Two pinion shafts in a robot's wrist each run in a pair of taper roller bearings, back to back in one 40 mm bore. This part keeps the two outer rings apart. Their backs are 68 mm from each other and bear from 31 to 39 mm in diameter. A sleeve of 24 mm turns with the shaft between them. The pinion's thrust reaches 5.1 kN either way and passes from one outer ring to the other through this part, with the bearings' preload on top. It runs in oil. Each robot takes two, which makes 1,000 a year.

Length is what counts here: 68 mm, with both ends faced parallel, since any tilt would set the outer rings askew. A plain ring turned and parted off from C45 tube gives that cheaply.

Outside it is 39.8 mm, so it slides into the 40 mm bore and is still centred well enough to meet both rings evenly. Inside it is 34 mm, 5 mm clear of the turning sleeve all round, and oil can stand between them.

The 2.9 mm wall, less its chamfers, presses on about 250 mm² of each ring, so 5,100 / 250 = 20 MPa at full thrust. That is far below what the steel bears and gives very little under load. Chamfers of 0.3 mm on the outer edges keep burrs off the bore. The inner edges have the same chamfer, since at 34 mm they lie on the rings' faces, where a burr on a sharp edge would set a ring askew.

The model, in build123d:

```python
"""Bearing spacer."""

from collections import namedtuple
from build123d import *

Taper = namedtuple("Taper", "bore outside width cone cup")  # a taper roller bearing, ISO 355: d, D, T, B and C
PINION_BEARING = Taper(17, 40, 13.25, 12, 11)
CARTRIDGE_L = 98
RETAINER_T = 8
SPACER_L = CARTRIDGE_L - RETAINER_T - 2 * PINION_BEARING.cup


def broken(profile):
    """The corners of a profile; a third number breaks that corner with a chamfer."""
    points = []
    for k, corner in enumerate(profile):
        here = Vector(corner[:2])
        sides = [here + (Vector(other[:2]) - here).normalized() * corner[2] for other in (profile[k - 1], profile[(k + 1) % len(profile)])] if len(corner) > 2 else [here]
        points += [(p.X, p.Y) for p in sides]
    return points


def turned(*profile):
    """A profile of (radius, z) revolved about z."""
    with BuildPart() as part:
        with BuildSketch(Plane.XZ):
            with BuildLine():
                Polyline(*broken(profile), close=True)
            make_face()
        revolve(axis=Axis.Z)
    return part.part


BEARING_SPACER = ((17, 0, 0.3), (19.9, 0, 0.3), (19.9, SPACER_L, 0.3), (17, SPACER_L, 0.3))

result = turned(*BEARING_SPACER)
```
